In a drone's motor the spinning shaft hangs in two ball bearings, and rotor lift tries to pull it up out of them. This part, at the shaft's lower end, stops that and clamps the bearings' inner rings together.

Measured from the lower bearing's underside:
- the inner ring has a 15 mm bore and a face 20.4 mm across; the seal beside it lies 0.3 mm back from that face and must not be touched;
- the shaft ends 0.5 mm inside the ring and has an M6 thread for a button-head screw, whose head is 3.3 mm high;
- below is a 33 mm round space, 10 mm deep, for part and screw head together.

Lift peaks at 435 N, at up to 2,600 rpm. Damp air reaches it. Make 240 a year.

A plain disc is enough, because the shaft stops short of the ring: the screw draws the disc onto the bearing and not onto the shaft. It is 20 mm across, so it covers nearly the whole face of the inner ring and, when centred, stays 0.2 mm inside its edge. Its play on the screw lets it sit 0.3 mm off centre and overhang the ring by 0.1 mm; the seal, 0.3 mm back, is still not touched.

The bore is 6.6 mm for the M6 screw. At 3 mm thick, disc and screw head take 6.3 mm of the 10 mm available. Lift alone presses on the ring with 435 N over some 120 mm², under 4 MPa, so the screw's clamping governs. It bends the disc, which spans 3.5 mm from the middle of the head's seat to the ring. Set to 4 N m with threadlocker, the screw pulls with some 3.3 kN, over seven times the lift. That makes 3,300 × 3.5 / 2π = 1,840 N mm on a section with a plastic modulus of 6.7 × 3² / 4 = 15 mm³, or about 120 MPa. 303 stainless yields at about 240 MPa, so no strong alloy is needed. The 10 N m usual for a steel M6 screw would make 300 MPa and dish the disc, so the 4 N m must stand on the assembly drawing.

I turn it from 303 stainless, which cuts freely and needs no coating in damp air. One set-up makes bore, rim and clamping face together, which keeps that face square to the bore. On its loose screw the disc may run 0.3 mm out of true, but its 7 g then pull with under 0.2 N at 2,600 rpm. The lower rim has a 0.5 mm chamfer.

CAD program (CadQuery, mm):

```python
"""Shaft retainer. z = 0 is its lower face, where the screw's head sits; its top, at z = 3, meets the bearing's underside."""

import cadquery as cq

LEAD_IN = 0.5
LAND_D = 20
RETAINER_T = 3

result = (
    cq.Workplane("XY")
    .circle(LAND_D / 2)
    .circle(3.3)
    .extrude(RETAINER_T)
    .faces("<Z")
    .edges(cq.selectors.RadiusNthSelector(-1))
    .chamfer(LEAD_IN)
)
```
